This is the rear half of a flat gearbox that turns a pedal robot's accelerator lever; it fills the 14 mm between the front half and a flat bracket. From the large gear's axis (forward, up), it holds that gear's 20 × 32 × 7 mm bearing at (0, 0) and the lever shaft's 15 × 28 × 7 bearing at (−33.75, 58.5), behind which a screw head stands 4.9 mm out. An actuator's pilot, 28 mm across, reaches 4 mm in from the bracket side on the gear's axis and centres the box, and two 3 mm dowels stand 5 mm out of the front half at (25, −38.5) and (−62, 36). An encoder head 11 mm high must read a 60 mm ring that reaches 4 mm past the joint. Two M3 screws hold the head at (−46, −6.1) and (−42.9, −17.7), and its lead leaves to the rear through a grommet in a 5.5 mm hole, 14 mm below the gear's axis and 5 mm from the joint. Five M3 screws pass through this half into the front one at (20, 42), (−18, −43.5), (−38, −43), (−50, 27) and (1, 61); two M6 screws through the bracket hold the box at (−53, −36) and (−59, 26). Bearing loads reach 600 N, in grease; 60 a year.

Everything here depends on the bores agreeing with each other. The part is milled from solid 6061-T6, with both bearing seats, the dowel holes and the pilot's bore cut in one holding.

The 28 mm bore meets the gear's bearing seat and leaves a 2 mm ledge behind the race. The seats are 7.15 and 7.2 mm deep for 7 mm bearings, so closing the box puts no end load on them.

One dowel has a round hole. The other has a slot, 3.02 × 4 mm, that points at the first: it fixes the angle, while the dowels' spacing may scatter 0.5 mm either way.

The encoder's room is 10 mm deep, so the 11 mm head reaches past the joint beside its ring, and a 4 mm floor remains for its screws. Behind the lever shaft's bearing a 25 mm bore goes 12.5 mm deep, which clears the screw head by 0.6 mm.

The part in build123d (millimetres):

```python
"""Housing back. z = 0 lies on the end bracket. The actuator's rear pilot centres it before the gearbox screws are tightened.
One dowel places it on the gear housing; the other only clocks it, in a slot that points at the first."""

from math import acos, atan2, cos, degrees, hypot, radians, sin
from build123d import *

PITCH = {2.5: 0.45, 3: 0.5, 4: 0.7, 5: 0.8, 6: 1, 8: 1.25, 10: 1.5, 12: 1.75}
TAP_DRILL = {2.5: 2.05, 3: 2.5, 4: 3.3, 5: 4.2, 6: 5, 8: 6.8, 10: 8.5, 12: 10.2}
CLEARANCE = {3: 3.4, 4: 4.5, 5: 5.5, 6: 6.6, 8: 9}
COUNTERBORE = {3: 6, 4: 7.5, 5: 9.5}
LEAD_IN = 0.5
BRACKET_Y = 28
REAR_PILOT_D = 28
MODULE = 1.25
GEAR_TEETH = 65
PINION_TEETH = 43
CENTRES, PINION_ANGLE = MODULE * (GEAR_TEETH + PINION_TEETH) / 2, 120
SPLIT_Y = 14
HOUSING_R, HOUSING_TOP_R, HOUSING_HEEL = 49, 34, (-38, -19, 30)
GEAR_ROOM_R = 42.5
ENCODER_ROOM = (-38, -10, 22)
BACK_ROOM_DEPTH = 10
GEAR_BEARING = (20, 32, 7)
PINION_BEARING = (15, 28, 7)
GEAR_FLOAT = 0.15  # at each of the gear's bearings, which locate it in the housing
PINION_FLOAT = 0.2  # behind the lever shaft's rear bearing, so that closing the housing puts no end load on the pair
CASE_SCREWS, CASE_DOWELS = [(20, 42), (-18, -43.5), (-38, -43), (-50, 27), (1, 61)], [(25, -38.5), (-62, 36)]
DOWEL_D = 3
DOWEL_DEPTH = 6
DOWEL_SLOT_L = 4
DOWEL_SLOT_PLAY = 0.02
GEARBOX_SCREWS = [(-53, -36), (-59, 26)]
HEAD_ANGLE = 195
HEAD_SCREWS = [(46, -6), (46, 6)]
ENCODER_LEAD_H = -14
ENCODER_LEAD_Y = 19
GROMMET_D = 5.5


def polar(r, angle):
    return r * cos(radians(angle)), r * sin(radians(angle))


def spun(point, angle):
    return polar(hypot(*point), degrees(atan2(point[1], point[0])) + angle)


def facing(point, way):
    return Plane(point, z_dir=way).location


def above(points, z):
    return [Pos(x, y, z) for x, y in points]


def below(points, z=0):
    return [Pos(x, y, z) * Rot(180, 0, 0) for x, y in points]


def wrap(*circles):
    """The face inside a band drawn tight round circles (x, y, radius), given anticlockwise."""
    pairs = zip(circles, circles[1:] + circles[:1])
    normals = [degrees(atan2(b[1] - a[1], b[0] - a[0]) - acos((a[2] - b[2]) / hypot(b[0] - a[0], b[1] - a[1]))) for a, b in pairs]
    runs = []
    for k, (x, y, r) in enumerate(circles):
        sweep = (normals[k] - normals[k - 1]) % 360
        runs.append([Vector(x, y) + Vector(polar(r, normals[k - 1] + sweep * f)) for f in (0, 0.5, 1)])
    return Face(Wire([e for k, run in enumerate(runs) for e in (Edge.make_line(runs[k - 1][2], run[0]), Edge.make_three_point_arc(*run))]))


def half_section(*corners):
    """A section to revolve about Z, from corners (diameter, z) or (diameter, z, chamfer)."""
    points, ring = [Vector(c[0] / 2, 0, c[1]) for c in corners], []
    for k, (corner, p) in enumerate(zip(corners, points)):
        beside = (points[k - 1], points[(k + 1) % len(points)])
        ring += [p + (q - p).normalized() * corner[2] for q in beside] if len(corner) > 2 else [p]
    return Face(Wire.make_polygon(ring))


def drilled(places, d, depth):
    with Locations(*places):
        Cylinder(d / 2, depth, align=(Align.CENTER, Align.CENTER, Align.MAX), mode=Mode.SUBTRACT)


def tapped(places, size, depth, blind=True):
    drilled(places, size, depth)
    if blind:
        drilled(places, TAP_DRILL[size], depth + 2 * PITCH[size])


def dowelled(places, d, depth):
    drilled(places, d, depth)
    drilled(places, d - 0.2, depth + 1.5)


def counterbored(places, size, sink, depth):
    drilled(places, COUNTERBORE[size], sink)
    drilled(places, CLEARANCE[size], depth)


def seat(place, d, depth):
    """A bore with a lead-in."""
    revolve(place * half_section((0, 0), (d + 2 * LEAD_IN, 0), (d, -LEAD_IN), (d, -depth), (0, -depth)),
            Axis.Z.located(place), mode=Mode.SUBTRACT)


PINION = polar(CENTRES, PINION_ANGLE)
DOWEL_LINE = degrees(atan2(CASE_DOWELS[1][1] - CASE_DOWELS[0][1], CASE_DOWELS[1][0] - CASE_DOWELS[0][0]))
HEAD_HOLES = [spun(p, HEAD_ANGLE) for p in HEAD_SCREWS]
LEAD_HOLE = facing((HOUSING_HEEL[0] - HOUSING_HEEL[2], ENCODER_LEAD_H, BRACKET_Y - ENCODER_LEAD_Y), (-1, 0, 0))


def housing_outline():
    return wrap((0, 0, HOUSING_R), (*PINION, HOUSING_TOP_R), HOUSING_HEEL)


def gear_room():
    return wrap((0, 0, GEAR_ROOM_R), ENCODER_ROOM)


t = BRACKET_Y - SPLIT_Y
with BuildPart() as part:
    extrude(housing_outline(), t)
    with BuildSketch(Plane.XY.offset(t)):
        add(gear_room())
        Circle(GEAR_BEARING[1] / 2 + 4, mode=Mode.SUBTRACT)
    extrude(amount=-BACK_ROOM_DEPTH, mode=Mode.SUBTRACT)
    seat(Pos(0, 0, t), GEAR_BEARING[1], GEAR_BEARING[2] + GEAR_FLOAT)
    seat(Rot(180, 0, 0), REAR_PILOT_D, t)
    seat(Pos(*PINION, t), PINION_BEARING[1], PINION_BEARING[2] + PINION_FLOAT)
    drilled(above([PINION], t), PINION_BEARING[1] - 3, t - 1.5)
    counterbored(below(CASE_SCREWS), 3, 3.5, t)
    dowelled(above(CASE_DOWELS[:1], t), DOWEL_D, DOWEL_DEPTH)
    with BuildSketch(Plane.XY.offset(t)):
        with Locations(CASE_DOWELS[1]):
            SlotOverall(DOWEL_SLOT_L, DOWEL_D + DOWEL_SLOT_PLAY, rotation=DOWEL_LINE)
    extrude(amount=-DOWEL_DEPTH, mode=Mode.SUBTRACT)
    tapped(below(GEARBOX_SCREWS), 6, t, blind=False)
    tapped(below(HEAD_HOLES), 3, t - BACK_ROOM_DEPTH, blind=False)
    drilled([LEAD_HOLE], GROMMET_D, 12)

result = part.part
```
